Base of a lathe steady rest. Datum: the work's axis; X across the bed, Z up.

- Bed: flat way at Z -117.5; 50 gap about X 0; 90 degree V at X 39.5, 12.5 wide there.
- Two jaw sleeves at 210 and 330 degrees: 23.04 press diameter from radius 39.5 to 69.5, then a 25 × 2 flange. Knobs stop at radius 75.
- At radius 57 on each: 5 retaining pin in front, M8 thumb screw behind.
- Hinge pin 9.52 at (54, 7); the lid's tongue is 11.9 wide.
- Latch pin 5 at (-86, -10.5); bolt eye 8.2 thick, swings out 100 degrees, pulls 3 kN, at worst 16. The lid's pad lands at Z -1.5.
- M10 clamp bolt at X 0, 30 washer, 16 spanner: 7.5 kN, at worst 17 kN.
- 500 N outward on each jaw; work up to 76.2 across.
- Oil and chips. 1,000 a year.

The shape is a half ring on a pedestal, with bosses, lugs and a foot. At 1,000 a year that suits a sand casting, parted on the mid-plane with 2 degrees of draft. GJL-300 is stiff.

The plate is 26 mm thick, so a 12 mm fork leaves two 7 mm cheeks for the hinge. The 36 mm bosses leave 6.5 mm of iron round each sleeve's seat.

The pedestal flares to about 42 mm at the sole. Under the washer the foot is about 18 mm deep: 7.5 kN between the ways bends it with 145 N m, about 112 MPa as a simple beam. At 17 kN that is 255 MPa, which needs a test. A window gives the spanner its room. A slot clears the V's crest.

The foot is machined first, with 2 mm of stock, and every bore is set from it. The latch slot's floor is square to the left jaw, where it can stop the open bolt.

The model, in build123d:

```python
"""Lower frame."""

from functools import cache
from math import cos, hypot, radians, sin
from build123d import *

CENTRE_HEIGHT = 117.5  # over the flat way of a 9-inch lathe
DRAFT, STOCK = 2, 2  # of the castings
FRAME_T = 26
OPENING_D, LOWER_D, ARCH_D = 79, 131, 135
OPENING_EDGE = 5.5
LOWER_EDGE = 4
LUG_EDGE = 2.5
END_EDGE = 1.5
TOP, LEFT, RIGHT = JAW_ANGLES = (90, 210, 330)
BOSS_D, BOSS_FACE, FACING_D, SEAT_D = 36, 75, 46, 23
RECESS_D = 25.5  # in the boss's face, for the sleeve's flange
BOSS_BLEND = 10
EAR_BLEND = 8
LUG_BLEND = 3.5
PIN_R = 57  # from the work's axis to the sleeve pin in front and the thumb screw behind
PAD_D, PAD_FACE, PAD_BLEND = 18, 26, 3  # pads of the thumb screws
FOOT_W = 95
FOOT_T, FLARE_Z = 44, -70  # the legs thicken toward the foot, which bears a full pull on the spanner
LEG, NECK_R = ((45.5, -91), (34, -52)), 8
WINDOW_TOP, WINDOW_FLOOR = -60, -98.5
WINDOW_W, WINDOW_R = (49, 60), (12, 8)  # at the top, at the floor
WASHER_SEAT_W, WASHER_SEAT_R = 56, 8
RELIEF_W, RELIEF_DEPTH, RELIEF_SLOPE = 58, 1, 25  # between the pads of the sole
VEE_X, VEE_W = 39.5, 12.5  # 90 degree groove for the inner V-way of a 9-inch lathe's bed
VEE_SLOT_W, VEE_SLOT_DEPTH = 2.5, 6.5
BOLT_HOLE_D = 11
HINGE = Vector(54, 7)
KNUCKLE_R = 14
EAR_ARC = (10, 145)
CHEEK_HOLE_D = 9.55
FORK_W = 12
FORK_FLOOR = 18.2  # from the axis of the right jaw
LATCH_X, LATCH_Z, JOINT_Z = -86, -10.5, -1.5
LOWER_LUG_END = -95.5
LOWER_LUG_BOTTOM = -20.5
LOWER_GAP = ((-13, -7), (-71, -5), (-76, JOINT_Z + STOCK))  # the lugs as cast, from the opening out to their pads
SLOT_W = 8.5
SLOT_FLOOR, SLOT_END = 8.4, 9  # from the latch pin; the lower slot's floor is square to the left jaw
DOWEL_D = 5  # of the latch pin and the sleeve pins
LUG_HOLE_D = 5.1  # the pin is tight in the steel eye and free in the iron
SLEEVE_RELIEF_W = 3.5
FLANGE_L = 2
LOCK_D = 8
BASE = (Align.CENTER, Align.CENTER, Align.MIN)
RECESS_DEPTH = FLANGE_L + SLEEVE_RELIEF_W


def polar(radius, angle):
    return Vector(radius * cos(radians(angle)), radius * sin(radians(angle)))


def jaw_plane(angle, radius=0):
    """Square to a jaw, with Z outward along it and Y toward the back."""
    out = Vector(cos(radians(angle)), 0, sin(radians(angle)))
    return Plane(out * radius, x_dir=Vector(0, 1, 0).cross(out), z_dir=out)


def drafted(outline, depth=FRAME_T, angle=-DRAFT):
    """The outline drawn from the parting toward the front: it narrows as metal, or widens as a hollow."""
    blocks = [Solid.extrude(face, (0, -depth, 0)) for face in outline.sketch.faces()]
    return [block.draft([f for f in block.faces() if abs(f.normal_at().Y) < 0.01], Plane.XZ, angle) for block in blocks]


def creases(half, where):
    """The sharp edges of a front half, off the parting, whose middles lie at the given place."""
    found = []
    for edge in half.edges().filter_by(lambda e: (e @ 0.5).Y < -0.1 and where(e @ 0.5)):
        normals = [f.normal_at(edge @ 0.5) for f in half.faces() if any(edge.is_same(e) for e in f.edges())]
        if normals[0].get_angle(normals[-1]) > 3:
            found.append(edge)
    return found


def boss_root(angle, side):
    """The place where one side of a jaw boss meets the frame."""

    def where(point):
        p = jaw_plane(angle).to_local_coords(point)
        return abs(hypot(p.X, p.Y) - BOSS_D / 2) < 0.01 and p.X * side > 0 and 0 < p.Z < BOSS_FACE + 10 and not in_opening(point)

    return where


def in_opening(point):
    return hypot(point.X, point.Z) < OPENING_D / 2 + 1


def with_bosses(plate, blends):
    """A front half with its jaw bosses, left long, and the opening; blends: {(jaw, side): radius}."""
    with BuildPart(mode=Mode.PRIVATE) as half:
        add(plate)
        for angle in sorted({angle for angle, _ in blends}):
            with BuildSketch(jaw_plane(angle, OPENING_D / 3)):
                Circle(BOSS_D / 2)
            extrude(amount=BOSS_FACE)
        split(bisect_by=Plane.XZ)
        with BuildSketch(Plane.XZ, mode=Mode.PRIVATE) as opening:
            Circle(OPENING_D / 2)
        add(drafted(opening), mode=Mode.SUBTRACT)
        for place, radius in blends.items():
            fillet(creases(half, boss_root(*place)), radius)
        fillet(creases(half, in_opening), OPENING_EDGE)
    return half.part


def beyond_joint(arc, gap, side):
    """The outline of all that lies above (side 1) or below (-1) a frame's hinge knuckle and latch lug."""
    with BuildSketch(Plane.XZ, mode=Mode.PRIVATE) as outline:
        with BuildLine():
            knuckle = CenterArc(HINGE, KNUCKLE_R, *arc)
            Polyline(knuckle @ 1, knuckle @ 1 + (knuckle % 1) * KNUCKLE_R, *gap, (-ARCH_D, gap[-1][1]),
                     (-ARCH_D, side * ARCH_D), (ARCH_D, side * ARCH_D), (ARCH_D, (knuckle @ 0).Y), knuckle @ 0)
        make_face()
        fillet([v for v in outline.vertices() if LATCH_X < v.X < -OPENING_D / 2], LUG_EDGE)
    return outline


def both_halves(front, angles):
    """The whole casting: the back half is the front one with a pad on each boss."""
    with BuildPart(mode=Mode.PRIVATE) as casting:
        add(front)
        for angle in angles:
            centre = jaw_plane(angle, PIN_R).origin
            with BuildSketch(Plane.XZ, mode=Mode.PRIVATE) as pad:
                with Locations((centre.X, centre.Z)):
                    Circle(PAD_D / 2)
            add(drafted(pad, PAD_FACE + STOCK, DRAFT))
            fillet(creases(casting, lambda p: hypot(p.X - centre.X, p.Z - centre.Z) < PAD_D / 2 and p.Y > -PAD_FACE), PAD_BLEND)
        mirror(about=Plane.XZ, mode=Mode.REPLACE)
        add(front)
    return casting.part


def jaw_seat(angle):
    """What is machined from a boss: its face, the sleeve's seat and recess, the pin hole, and the pad with its M8 hole."""
    with BuildPart(mode=Mode.PRIVATE) as cut:
        with Locations((0, 0, BOSS_FACE)):
            Cylinder(FACING_D / 2, BOSS_D, align=BASE)
            Cylinder(SEAT_D / 2, BOSS_FACE - OPENING_D / 3, rotation=(180, 0, 0), align=BASE)
            Cylinder(RECESS_D / 2, RECESS_DEPTH, rotation=(180, 0, 0), align=BASE)
        with Locations((0, 0, PIN_R)):
            Cylinder(DOWEL_D / 2, BOSS_D, rotation=(90, 0, 0), align=BASE)
            Cylinder(LOCK_D / 2, BOSS_D, rotation=(-90, 0, 0), align=BASE)
        with Locations((0, PAD_FACE, PIN_R)):
            Cylinder(PAD_D, 2 * STOCK, rotation=(-90, 0, 0), align=BASE)
    return jaw_plane(angle) * cut.part


@cache
def lower_casting():
    sole = -CENTRE_HEIGHT - STOCK
    with BuildPart() as plate:
        with BuildSketch(Plane.XZ, mode=Mode.PRIVATE) as outline:
            with BuildLine():
                leg = ThreePointArc((FOOT_W / 2, sole), *LEG)
                Line(leg @ 1, (0, 0))
                Line((0, sole), leg @ 0)
                mirror(about=Plane.YZ)
            make_face()
            Circle(LOWER_D / 2)
            fillet([v for v in outline.vertices() if sole + 1 < v.Y < -1], NECK_R)
        add(drafted(outline, FOOT_T, DRAFT))
        with BuildSketch(Plane.YZ):  # the side view, which flares toward the foot
            with BuildLine():
                flare = TangentArc((-FRAME_T / 2, FLARE_Z), (-FOOT_T / 2, sole - 1), tangent=(0, -1))
                Polyline(flare @ 1, (1, sole - 1), (1, LOWER_D), (-FRAME_T / 2, LOWER_D), flare @ 0)
            make_face()
        extrude(amount=LOWER_D, both=True, mode=Mode.INTERSECT)
        fillet(creases(plate, lambda p: p.Z > sole + 1), LOWER_EDGE)
        with BuildPart() as lug:
            with BuildSketch(Plane.XZ, mode=Mode.PRIVATE) as outline:
                with Locations((LOWER_LUG_END, LOWER_LUG_BOTTOM)):
                    Rectangle(OPENING_D, LOWER_D, align=Align.MIN)
                fillet(outline.vertices(), LUG_EDGE + 1)
            add(drafted(outline, FRAME_T / 2, DRAFT))
            fillet(lug.faces().sort_by(Axis.Y)[0].edges(), LUG_EDGE)

    with BuildPart() as half:
        add(with_bosses(plate.part, {(LEFT, -1): BOSS_BLEND, (RIGHT, 1): BOSS_BLEND, (LEFT, 1): LUG_BLEND, (RIGHT, -1): EAR_BLEND}))

        with BuildSketch(Plane.XZ, mode=Mode.PRIVATE) as window:
            top, floor = WINDOW_TOP, WINDOW_FLOOR + STOCK
            Polygon((-WINDOW_W[1] / 2, floor), (WINDOW_W[1] / 2, floor), (WINDOW_W[0] / 2, top), (-WINDOW_W[0] / 2, top), align=None)
            fillet(window.vertices().group_by(Axis.Y)[-1], WINDOW_R[0])
            fillet(window.vertices().group_by(Axis.Y)[0], WINDOW_R[1])
        add(drafted(window), mode=Mode.SUBTRACT)
        fillet(creases(half, lambda p: abs(p.X) < WINDOW_W[1] / 2 + 1 and floor - 1 < p.Z < top + 1), OPENING_EDGE)

        add(drafted(beyond_joint(EAR_ARC, LOWER_GAP, 1)), mode=Mode.SUBTRACT)
        fillet(creases(half, lambda p: p.Z > LATCH_Z), END_EDGE)

        with BuildSketch(Plane.XZ, mode=Mode.PRIVATE) as ends:  # ends of the bosses, relief under the foot
            with Locations(polar(BOSS_FACE + STOCK, RIGHT)):
                Rectangle(BOSS_D, 2 * BOSS_D, rotation=RIGHT, align=(Align.MIN, Align.CENTER))
            mirror(about=Plane.YZ)
            with Locations((0, LOWER_LUG_BOTTOM)):
                Rectangle(2 * LOWER_D, LOWER_D, align=(Align.MAX, Align.MIN), mode=Mode.SUBTRACT)
            with Locations((0, -CENTRE_HEIGHT + RELIEF_DEPTH)):
                Trapezoid(RELIEF_W, 2 * STOCK, RELIEF_SLOPE, align=(Align.CENTER, Align.MAX))
        add(drafted(ends), mode=Mode.SUBTRACT)
    return both_halves(half.part, (LEFT, RIGHT))


def slot_plane():
    """On the floor of the lower slot, inward of the latch pin."""
    jaw = jaw_plane(LEFT)
    return Plane((LATCH_X, 0, LATCH_Z), x_dir=jaw.x_dir, z_dir=jaw.z_dir).offset(-SLOT_FLOOR)


with BuildPart() as frame:
    add(lower_casting())
    add([jaw_seat(LEFT), jaw_seat(RIGHT)], mode=Mode.SUBTRACT)
    with BuildSketch(Plane.XZ):
        with Locations((0, -CENTRE_HEIGHT)):  # sole
            Rectangle(2 * FOOT_W, 2 * STOCK, align=(Align.CENTER, Align.MAX))
        with Locations((VEE_X, -CENTRE_HEIGHT)):
            RegularPolygon(VEE_W / 2, 4)
            Rectangle(VEE_SLOT_W, 2 * VEE_SLOT_DEPTH)
        with Locations((0, WINDOW_FLOOR + WASHER_SEAT_R)):
            SlotOverall(WASHER_SEAT_W, 2 * WASHER_SEAT_R)
        with Locations((0, JOINT_Z)):  # latch pad
            Rectangle(LOWER_D, 2 * STOCK, align=(Align.MAX, Align.MIN))
        with Locations((LATCH_X, LATCH_Z)):
            Circle(LUG_HOLE_D / 2)
        with Locations(HINGE):
            Circle(CHEEK_HOLE_D / 2)
    extrude(amount=FOOT_T, both=True, mode=Mode.SUBTRACT)
    with BuildSketch(Plane.XY.offset(WINDOW_FLOOR + 1)):
        Circle(BOLT_HOLE_D / 2)
    extrude(amount=-FOOT_T, mode=Mode.SUBTRACT)
    with BuildSketch(slot_plane()):  # slot for the swing bolt
        SlotCenterPoint((SLOT_END, 0), (-SLOT_END, 0), SLOT_W)
    extrude(amount=FRAME_T, mode=Mode.SUBTRACT)
    with BuildSketch(Plane.XZ):  # fork
        with Locations(polar(FORK_FLOOR, RIGHT + 90)):
            Rectangle(BOSS_FACE + BOSS_D, 4 * KNUCKLE_R, rotation=RIGHT, align=Align.MIN)
    extrude(amount=FORK_W / 2, both=True, mode=Mode.SUBTRACT)

result = frame.part
```
